House a fan that tilts between two arms. The datum is the centre of the motor's mounting face, z toward the propeller. The motor is 27.6 mm across, with M3 threads 19 and 16 mm apart on a cross, and its 3.17 mm shaft stands 1 mm out behind that face; it gets warm, turns at up to 12,000 rpm and has three 2 mm leads to tie down. The 64 mm propeller's blades lie at z = 41 to 54. The tilt axis crosses at z = 36. On one side a servo horn (7.2 mm hub, tapering arm 18 mm long with 1 mm holes 8.7 and 13.7 mm from the tilt axis, 1.5 mm thick) presents its face 38 mm from the rotor axis and stalls at 0.18 N m; its centre screw's head, 4 mm across, stands 1.6 mm out of that face; opposite, a 7 mm washer and M3 screw seat at 37.5 mm. A mesh cap of 75.8 mm bore seats at z = 74, tied at z = 67. The arms' base is 60 mm from the tilt axis. A 12 mm finger must not enter from behind. Knocks reach 50 N; twenty are made yearly.

Motor heat rules out PLA, so this is PETG, printed with its spokes on the bed. The tube is 75 mm outside with a 3 mm wall, which fits the cap and leaves 2.5 mm at the blade tips.

A 30 mm hub on seven spokes holds the motor. Spokes alone leave gaps near 20 mm; a ring between hub and wall leaves 11 and 6.5 mm. Hub and spokes are 5 mm deep, which I estimate keeps the rotor's whirl near 16,000 rpm, above its top speed; this is to be tested. Eyes through two spokes take the lead tie, for either way round of the motor.

The horn lies in a 1.3 mm deep pocket of its own shape with 0.15 mm of play. The pocket takes the torque, 0.18 / 0.0164 = 11 N near the tip, so two 1 mm screws only keep the horn in. Opposite, the pivot's nut is sunk in the wall, its inner face 33.2 mm from the rotor axis and so outside the blades' 32 mm radius. The pivot hole and horn pilots are drilled afterwards.

The part in FreeCAD (millimetres):

```python
"""Duct. z = 0 is the rear face of the spokes, so the brief's datum, the motor's mounting face, lies at z = 5; y runs along the tilt axis."""

import math

import FreeCAD as App
import Part
from FreeCAD import Vector

M3_HOLE = 3.4
KEY_FIT = 0.15  # a side, where a pocket keeps a nut or horn from turning
LEAD_IN = 0.5
WASHER_D = 7
NUT_FLATS = 5.5
NUT_T = 2.4
YOKE_W = 112
ARM_T = 7.5
ARM_Y = YOKE_W / 2 - ARM_T  # inner faces of the arms
BOSS_H = 5.5
BOSS_GAP = 1
MICRO_HORN_TOP = 15
MICRO_HORN_HUB = 7.2
MICRO_HORN_REACH = 18
MICRO_HORN_ROOT = 5.3
MICRO_HORN_TIP = 3.2
MICRO_HORN_L = MICRO_HORN_REACH - MICRO_HORN_TIP / 2
MICRO_HORN_HOLES = [(2.5 * n - 16.2, 0) for n in range(4)]
MICRO_HORN_SCREWS, MICRO_HORN_PILOT = MICRO_HORN_HOLES[1::2], 0.8  # 1 mm tapping screws keep the horn in its pocket, which takes the torque
DUCT_D, DUCT_L, DUCT_WALL, PIVOT_Z = 75, 79, 3, 41
DUCT_R, BORE_R = DUCT_D / 2, DUCT_D / 2 - DUCT_WALL
DUCT_Y = ARM_Y - BOSS_H - BOSS_GAP - DUCT_R  # rotor axis beside the middle between the arms
HUB_D, HUB_HOLE = 30, 8
HUB_T = 5
SPOKES, SPOKE_W, GUARD_RING_D, GUARD_RING_W, GUARD_RING_T = 7, 2.4, 54, 2, 3
SPOKE_BLEND, SPOKE_EDGE = 1, 0.4
PAD_R = ARM_Y + DUCT_Y - MICRO_HORN_TOP  # floor of the tilt horn's pocket
PAD_RIM, PAD_DEEP, KEY_HOLE = 2.2, 1.3, 5
NUT_BOSS_D, NUT_BOSS_H, PIVOT_HOLE = 10, 1.3, 3.1  # the pivot's M3 nut lies sunk, outside the blades' circle
TIE_HOLE, TIE_Z = 3.4, 72
TIE_W, TIE_T = 2.5, 1
MOTOR_HOLES = [(9.5, 0), (-9.5, 0), (0, 8), (0, -8)]
TIE_SLOT = (TIE_T + 1, TIE_W + 1)
EYE_R, EYE_H, EYE_BAR = 17.5, 1.5, 1.75  # an eye through a spoke, for the tie that keeps bending and pull off the windings
EYE_ANGLES = {0: 180 - 360 / SPOKES, 180: 180 + 3 * 360 / SPOKES}  # the spoke beside the leads, for each way round of the motor
FLARE = math.tan(math.radians(42))  # growth of the pads towards the wall
ORIGIN, Z_AXIS = Vector(0, 0, 0), Vector(0, 0, 1)


def micro_horn_outline(play=0.0):
    """The tilt horn's one arm, along -x."""
    hub = MICRO_HORN_HUB / 2 + play
    root, tip = MICRO_HORN_ROOT / 2 + play, MICRO_HORN_TIP / 2 + play
    # where the arm's flank leaves the hub
    drop = root - tip
    a, b, c = MICRO_HORN_L**2 + drop**2, -2 * root * drop, root**2 - hub**2
    t = (-b + math.sqrt(b * b - 4 * a * c)) / (2 * a)
    x, y = -t * MICRO_HORN_L, root - t * drop
    upper, lower = Vector(x, y, 0), Vector(x, -y, 0)
    tip_upper, tip_lower = Vector(-MICRO_HORN_L, tip, 0), Vector(-MICRO_HORN_L, -tip, 0)
    return Part.Face(Part.Wire([
        Part.Arc(lower, Vector(hub, 0, 0), upper).toShape(),
        Part.LineSegment(upper, tip_upper).toShape(),
        Part.Arc(tip_upper, Vector(-MICRO_HORN_L - tip, 0, 0), tip_lower).toShape(),
        Part.LineSegment(tip_lower, lower).toShape(),
    ]))


def window(r_in, r_out, thickness):
    """The opening between two spokes, about the x axis, with rounded corners."""
    def corner(r, side):
        angle = side * (math.pi / SPOKES - math.asin(SPOKE_W / 2 / r))
        return Vector(r * math.cos(angle), r * math.sin(angle), 0)

    a, b = corner(r_in, -1), corner(r_out, -1)
    c, d = corner(r_out, 1), corner(r_in, 1)
    outline = Part.Wire([
        Part.LineSegment(a, b).toShape(),
        Part.Arc(b, Vector(r_out, 0, 0), c).toShape(),
        Part.LineSegment(c, d).toShape(),
        Part.Arc(d, Vector(r_in, 0, 0), a).toShape(),
    ])
    solid = Part.Face(outline).extrude(Vector(0, 0, thickness))
    upright = [e for e in solid.Edges if abs(e.CenterOfMass.z - thickness / 2) < 0.01]
    return solid.makeFillet(SPOKE_BLEND, upright)


def spider(finger_ring, thickness):
    """The duct's rear end: hub and spokes, blended where they meet, reaching into the wall."""
    if finger_ring:
        gaps = [(HUB_D / 2, (GUARD_RING_D - GUARD_RING_W) / 2), ((GUARD_RING_D + GUARD_RING_W) / 2, BORE_R)]
    else:
        gaps = [(HUB_D / 2, BORE_R)]
    windows = []
    for r_in, r_out in gaps:
        opening = window(r_in, r_out, thickness)
        for n in range(SPOKES):
            windows.append(opening.rotated(ORIGIN, Z_AXIS, 180 + (n + 0.5) * 360 / SPOKES))
    return Part.makeCylinder(BORE_R + 1, thickness).cut(windows)


def pad_outline(radius, z):
    """A slot around the tilt horn's arm."""
    a, b = Vector(0, radius, z), Vector(-MICRO_HORN_L, radius, z)
    c, d = Vector(-MICRO_HORN_L, -radius, z), Vector(0, -radius, z)
    return Part.Wire([
        Part.LineSegment(a, b).toShape(),
        Part.Arc(b, Vector(-MICRO_HORN_L - radius, 0, z), c).toShape(),
        Part.LineSegment(c, d).toShape(),
        Part.Arc(d, Vector(radius, 0, z), a).toShape(),
    ])


def place(shape, placement):
    return shape.transformed(placement.toMatrix())


INWARD = App.Rotation(Vector(0, 0, 1), Vector(-1, 0, 0), Vector(0, -1, 0), "ZXY")  # x up, z along -y
OUTWARD = App.Rotation(Vector(0, 0, 1), Vector(1, 0, 0), Vector(0, 1, 0), "ZXY")  # x up, z along +y
HORN_PAD = App.Placement(Vector(0, -PAD_R, PIVOT_Z), INWARD)
NUT_SEAT = App.Placement(Vector(0, BORE_R - NUT_BOSS_H, PIVOT_Z), INWARD)
PIVOT_PAD = App.Placement(Vector(0, DUCT_R, PIVOT_Z), OUTWARD)

duct = Part.makeCylinder(DUCT_R, DUCT_L).cut(Part.makeCylinder(BORE_R, DUCT_L))
duct = duct.rotated(ORIGIN, Z_AXIS, 180)  # seam in line with a spoke
rim = [e for e in duct.Edges if e.CenterOfMass.z > DUCT_L - 0.01 and e.Curve.Radius > DUCT_R - 0.01]
duct = duct.makeChamfer(LEAD_IN, rim)
duct = duct.multiFuse([spider(True, GUARD_RING_T), spider(False, HUB_T)]).removeSplitter()
duct = duct.makeChamfer(SPOKE_EDGE, [e for e in duct.Edges if e.CenterOfMass.z < 0.01])

holes = [Part.makeCylinder(HUB_HOLE / 2, HUB_T)]
for x, y in MOTOR_HOLES:
    holes.append(Part.makeCylinder(M3_HOLE / 2, HUB_T, Vector(x, y, 0)))
for angle in EYE_ANGLES.values():  # eyes for the tie of the motor's leads
    eye = Part.makeBox(
        TIE_SLOT[1], 2 * SPOKE_W, EYE_H,
        Vector(EYE_R - TIE_SLOT[1] / 2, -SPOKE_W, HUB_T - EYE_BAR - EYE_H),
    )
    holes.append(eye.rotated(ORIGIN, Z_AXIS, angle))
duct = duct.cut(holes)

# pad whose pocket centres and keys the tilt horn
pad_h = DUCT_WALL + 0.5
pad_radius = MICRO_HORN_HUB / 2 + PAD_RIM
pad = Part.makeLoft(
    [pad_outline(pad_radius + pad_h * FLARE, PAD_DEEP - pad_h), pad_outline(pad_radius, PAD_DEEP)], True, True
)
duct = duct.fuse(place(pad, HORN_PAD)).removeSplitter()
duct = duct.cut(place(micro_horn_outline(KEY_FIT).extrude(Vector(0, 0, PAD_DEEP)), HORN_PAD))
holes = [Part.makeCylinder(KEY_HOLE / 2, 2 * DUCT_WALL, Vector(0, 0, -2 * DUCT_WALL))]
for x, y in MICRO_HORN_SCREWS:
    holes.append(Part.makeCylinder(MICRO_HORN_PILOT / 2, 2 * DUCT_WALL, Vector(x, y, -2 * DUCT_WALL)))
duct = duct.cut([place(hole, HORN_PAD) for hole in holes])

# flat for the pivot's washer
flat_r = WASHER_D / 2 + 1
flat = Part.makeCone(flat_r + FLARE, flat_r, 1, Vector(0, 0, -1))
duct = duct.fuse(place(flat, PIVOT_PAD)).removeSplitter()

boss_h = NUT_BOSS_H + 0.5
boss = Part.makeCone(NUT_BOSS_D / 2 + boss_h * FLARE, NUT_BOSS_D / 2, boss_h, Vector(0, 0, -boss_h))
duct = duct.fuse(place(boss, NUT_SEAT)).removeSplitter()
nut_r = (NUT_FLATS / 2 + KEY_FIT) / math.cos(math.radians(30))
corners = [
    Vector(nut_r * math.cos(math.radians(60 * n)), nut_r * math.sin(math.radians(60 * n)), 0) for n in range(6)
]
nut = Part.Face(Part.makePolygon(corners + corners[:1])).extrude(Vector(0, 0, -NUT_T))
duct = duct.cut(place(nut, NUT_SEAT))
pivot = Part.makeCylinder(PIVOT_HOLE / 2, 2 * DUCT_WALL, Vector(0, 0, -2 * DUCT_WALL))
duct = duct.cut(place(pivot, PIVOT_PAD))

duct = duct.cut(Part.makeCylinder(TIE_HOLE / 2, 2 * DUCT_D, Vector(0, -DUCT_D, TIE_Z), Vector(0, 1, 0)))

result = duct
Part.show(result)
```
